This part closes the top of a vertical slide and holds the upper end of its ball screw and its motor; 80 are needed a year. In (x, y), from the slide's middle plane and as in the machine, the slide's body covers ±40 by 107 to 187 mm. Its end has M4 threads at (±35.5, 112) and (±28, 182) and 4 mm dowel holes at (±16, 182). The screw, at (0, 131), ends in a 22 × 7 mm bearing that must float as the screw warms. The motor hangs below at (0, 221), with a 38.1 mm pilot and M4 screws 47.14 mm apart in a square; its endless belt runs above and needs 1 mm of adjustment. A rising bracket must be stopped at (22, 128), at up to 340 N. A belt guard and a front cover are fixed to the part.

Bearing and motor belong in one piece, so that the belt's pull stays inside it. I mill it from 12 mm 6061-T6 plate, 80 × 146 mm.

The bearing's seat is bored from below to 22.02 mm, a sliding fit, and 7.5 mm deep. That leaves 0.5 mm for the screw to grow. Two dowels, pressed into holes at (±16, 182), line the seat up with the slide; the M4 clearance holes alone would let it wander.

To tension the belt the whole motor shifts. Its screw holes are 6.5 mm and the pilot's hole is 41 mm, which allows 1.25 mm each way. Nuts on thick washers bridge the wide holes.

An M4 thread below, at (22, 128), holds a rubber buffer on a post. Two M4 threads above take the guard, and two M3 threads in the front edge take the cover.

CAD program (build123d, mm):

```python
"""Z head plate."""

import math
from collections import namedtuple
from functools import cache
from itertools import product as combinations
from build123d import *

MOTOR_HOLES = 47.14
MOTOR_PILOT = 38.1
BEARING_D, BEARING_WIDTH, PRESS = 22, 7, 0.02  # 608; how much smaller a hole is than what is pressed into it
SLIDING_SEAT = BEARING_D + 0.02  # 22 G7
DOWEL = 4
DOWEL_DEPTH = 7
Z_WIDTH = 80
Z_FRONT = 107
Z_BACK = 187
Z_WEB = 10
Z_END = 12
Z_FOOT = 16
Z_TOP_PLATE_BACK = 253
Z_SCREW_Y = 131
Z_MOTOR_Y = 221
Z_BELT_SET, Z_END_PLAY = 1.25, 0.5  # how far the motor shifts to tension the belt; room over the floating bearing
FLOAT_POST = (22, 128)
PITCH = {3: 0.5, 4: 0.7, 5: 0.8, 6: 1, 8: 1.25, 10: 1.5, 12: 1.75}
CLEARANCE = {3: 3.4, 4: 4.5, 5: 5.5, 6: 6.6, 8: 9, 12: 13.5}
COUNTERBORE = {3: 6.5, 4: 8, 5: 10, 6: 11, 8: 15}
SUNK_HEAD = 2.24
FRONT = (0, -1, 0)
DOWN = (0, 0, -1)
UP = (0, 0, 1)
CUT = Mode.SUBTRACT
Holes = namedtuple("Holes", "kind d way points depth through screw sink pitch", defaults=(0, 0, 0))


def grid(xs, ys, zs):
    return list(combinations(*(v if isinstance(v, (tuple, list)) else [v] for v in (xs, ys, zs))))


def pair(pitch, middle=0):
    return (middle - pitch / 2, middle + pitch / 2)


def tapped(m, way, points, depth, through=False, pitch=None):
    return Holes("tap", m, way, points, depth, through, m, 0, pitch or PITCH[m])


def clear(m, way, points, depth):
    return Holes("drill", CLEARANCE[m], way, points, depth, True, m)


def drilled(d, way, points, depth, through=True):
    return Holes("drill", d, way, points, depth, through)


def reamed(d, way, points, depth, through=False):
    return Holes("ream", d, way, points, depth, through)


def drill_depth(h):
    """How deep the drill's full diameter goes in a blind hole."""
    return h.depth + {"tap": 2 * h.pitch, "ream": 0.5}.get(h.kind, 0)


def drill_size(h):
    return round(h.d - {"tap": h.pitch, "ream": 0.2}.get(h.kind, 0) + 0.001, 1)


def outline(corners):
    """A face through corners (u, v) or (u, v, radius)."""
    with BuildSketch() as sketch:
        Polygon(*[c[:2] for c in corners], align=None)
        for c in corners:
            if len(c) > 2:
                fillet(sketch.vertices().sort_by_distance((*c[:2], 0))[0], c[2])
    return sketch.sketch


def box_corners(u0, u1, v0, v1, radius=0):
    return [(u, v, radius) if radius else (u, v) for u, v in ((u0, v0), (u1, v0), (u1, v1), (u0, v1))]


def prism(section, axis, start, end, mode=Mode.ADD):
    """Extrudes a section, or its corners: (y, z) along X, (x, z) along Y, (x, y) along Z."""
    plane = {"X": Plane.YZ.offset(start), "Y": Plane.XZ.offset(-end), "Z": Plane.XY.offset(start)}[axis]
    extrude(plane * (outline(section) if isinstance(section, list) else section), end - start, dir=plane.z_dir, mode=mode)


def disc(d, u=0, v=0):
    with BuildSketch() as sketch:
        with Locations((u, v)):
            Circle(d / 2)
    return sketch.sketch


def turned(profile, mode=Mode.ADD):
    """Revolves corners (r, z) about Z."""
    revolve(Plane.XZ * outline(profile), Axis.Z, mode=mode)


def facing(point, way, along=None):
    """The place at point whose z points along way."""
    return Plane(tuple(point), x_dir=along, z_dir=way).location


def drill(*sets):
    """Cuts sets of holes into the part that is being built."""
    for h in sets:
        r = h.d / 2
        mouth = [(r, 0)]
        if h.kind == "counterbore":
            mouth = [(COUNTERBORE[h.screw] / 2, 0), (COUNTERBORE[h.screw] / 2, -h.sink), (r, -h.sink)]
        if h.kind == "countersink":
            mouth = [(SUNK_HEAD * h.screw / 2, 0), (r, r - SUNK_HEAD * h.screw / 2)]
        floor = [(r, -h.depth), (0, -h.depth)]
        if not h.through and h.kind in ("tap", "ream"):
            floor = [(r, -h.depth), (drill_size(h) / 2, -h.depth), (drill_size(h) / 2, -drill_depth(h)), (0, -drill_depth(h))]
        with BuildPart(mode=Mode.PRIVATE) as cutter:
            turned([(0, 0), *mouth, *floor])
        with Locations(*[facing(p, h.way) for p in h.points]):
            add(cutter.part, mode=CUT)


LEAD_IN = 0.5
Z_END_SCREWS = [*combinations(pair(Z_WIDTH - 9), [Z_FRONT + 5]), *combinations(pair(56), [Z_BACK - Z_WEB / 2])]
Z_DOWELS = list(combinations(pair(32), [Z_BACK - Z_WEB / 2]))  # they set both end plates, and so the screw, in line with the rail
Z_COVER_SCREW_X, BEARING_PASS = pair(26), 19
Z_FOOT_OUTLINE, Z_HEAD_OUTLINE = (box_corners(*pair(Z_WIDTH), Z_FRONT, back, 1) for back in (Z_BACK, Z_TOP_PLATE_BACK))
GUARD_SCREWS = list(combinations(pair(56), [(Z_SCREW_Y + Z_MOTOR_Y) / 2 - 10]))
Z_COVER_TAPS = tapped(3, FRONT, grid(Z_COVER_SCREW_X, Z_FRONT, Z_END / 2), 7)
Z_HEAD_SCREWS = clear(4, UP, [(*p, Z_END) for p in Z_END_SCREWS], Z_END)
Z_HEAD_BUFFER = tapped(4, DOWN, [(*FLOAT_POST, 0)], 8)
Z_FOOT_DOWELS, Z_HEAD_DOWELS = (reamed(DOWEL - PRESS, way, [(*p, z) for p in Z_DOWELS], DOWEL_DEPTH) for way, z in ((UP, Z_FOOT), (DOWN, 0)))
Z_MOTOR_BOLTS = drilled(4 + 2 * Z_BELT_SET, UP, grid(pair(MOTOR_HOLES), pair(MOTOR_HOLES, Z_MOTOR_Y), Z_END), Z_END)
Z_PILOT_ROOM = math.ceil(MOTOR_PILOT + 2 * Z_BELT_SET)
Z_HEAD_HOLES = [Z_HEAD_SCREWS, Z_COVER_TAPS, Z_HEAD_BUFFER, Z_HEAD_DOWELS, Z_MOTOR_BOLTS, tapped(4, UP, [(*p, Z_END) for p in GUARD_SCREWS], Z_END, True)]
FLOATING_SEAT_DEPTH = BEARING_WIDTH + Z_END_PLAY


def bearing_seat(depth, thickness):
    """Cuts a bearing's seat, with its lead-in and shoulder, into the underside of a plate."""
    r = SLIDING_SEAT / 2
    with BuildPart(mode=Mode.PRIVATE) as seat:
        turned([(0, 0), (r + LEAD_IN, 0), (r, LEAD_IN), (r, depth), (BEARING_PASS / 2, depth), (BEARING_PASS / 2, thickness), (0, thickness)])
    with Locations((0, Z_SCREW_Y)):
        add(seat.part, mode=CUT)


@cache
def make_z_head_plate():
    with BuildPart() as plate:
        prism(Z_HEAD_OUTLINE, "Z", 0, Z_END)
        bearing_seat(FLOATING_SEAT_DEPTH, Z_END)
        prism(disc(Z_PILOT_ROOM, 0, Z_MOTOR_Y), "Z", 0, Z_END, CUT)
        drill(*Z_HEAD_HOLES)
    return plate.part


result = make_z_head_plate()
```
